- Function: joins a robot's plastic head to the metal post that holds it, and sets the head's height.
- Datum: mast axis, at the mast's top face; x to the right as seen from the robot's front, y rearward, mm.
- Mast: 40 square tube with 4 mm walls, directly below. The part rests on it.
- Post: 30 square aluminium tube, bolted inside the mast against its rear wall and passing up through the part, centred at y 1, and permanently joined to it.
- Head: a flat foot ring, 104 outside, with a 68 opening. It sits 4 above the mast and has four M4 threads on an 84 circle, at 45 degrees to the axes, screwed from below.
- Cable: one lead with a 19 x 6 plug, 8 thick over its latch, must pass beside the mast into the head's opening.
- Room: the part is lowered through a 106 hole.
- Load: the head, and a hand pushing it with up to 50 N, 156 above the part.
- 200 a year.

A hand at the head brings 50 x 0.156 = 7.8 N m. Shared by screws 59 mm apart, that is about 66 N each, so a flat plate suffices. It fills the 4 mm between mast and head, which fixes its thickness. I laser-cut it from 5052, which welds well to the aluminium post, and tumble it to take off sharp edges near the cable.

The disc is 98 mm across: wide enough for the screw circle, yet smaller than the head's foot, so it never touches the hole it is lowered through.

The square opening is 30.4 mm, which locates the post for welding, and it is set 1 mm rearward with the post. The weld goes on the upper side, leaving the underside flat on the mast.

A 24 x 10 mm slot centred at x 26.5 passes the plug. It starts 1.5 mm outside the mast and ends within the head's opening.

CAD program (FreeCAD, mm):

```python
"""Neck plate."""

import math
import FreeCAD as App
import Part
from FreeCAD import Vector

HEAD_SCREW_R = 42
MAST = 40
MAST_WALL = 4
POST = 30
POST_Y = (MAST - POST) / 2 - MAST_WALL  # its bolt draws it against the mast's back wall
NECK_PLATE_R, NECK_PLATE_T, NECK_SLOT_X = 49, 4, 26.5


def around(radius, count=4, start=45):
    return [(radius * math.cos(math.radians(start + 360 * k / count)), radius * math.sin(math.radians(start + 360 * k / count))) for k in range(count)]


def slot(x, length, width, height):
    """A slot along y, centred on (x, 0)."""
    r = width / 2
    y = length / 2 - r
    wire = Part.Wire([
        Part.LineSegment(Vector(x + r, -y, 0), Vector(x + r, y, 0)).toShape(),
        Part.Arc(Vector(x + r, y, 0), Vector(x, y + r, 0), Vector(x - r, y, 0)).toShape(),
        Part.LineSegment(Vector(x - r, y, 0), Vector(x - r, -y, 0)).toShape(),
        Part.Arc(Vector(x - r, -y, 0), Vector(x, -y - r, 0), Vector(x + r, -y, 0)).toShape(),
    ])
    return Part.Face(wire).extrude(Vector(0, 0, height))


plate = Part.makeCylinder(NECK_PLATE_R, NECK_PLATE_T)
side = POST + 0.4
plate = plate.cut(Part.makeBox(side, side, NECK_PLATE_T, Vector(-side / 2, POST_Y - side / 2, 0)))
plate = plate.cut(slot(NECK_SLOT_X, 24, 10, NECK_PLATE_T))  # passes the lead's plug
for x, y in around(HEAD_SCREW_R):
    plate = plate.cut(Part.makeCylinder(4.5 / 2, NECK_PLATE_T, Vector(x, y, 0)))

result = plate
Part.show(result)
```
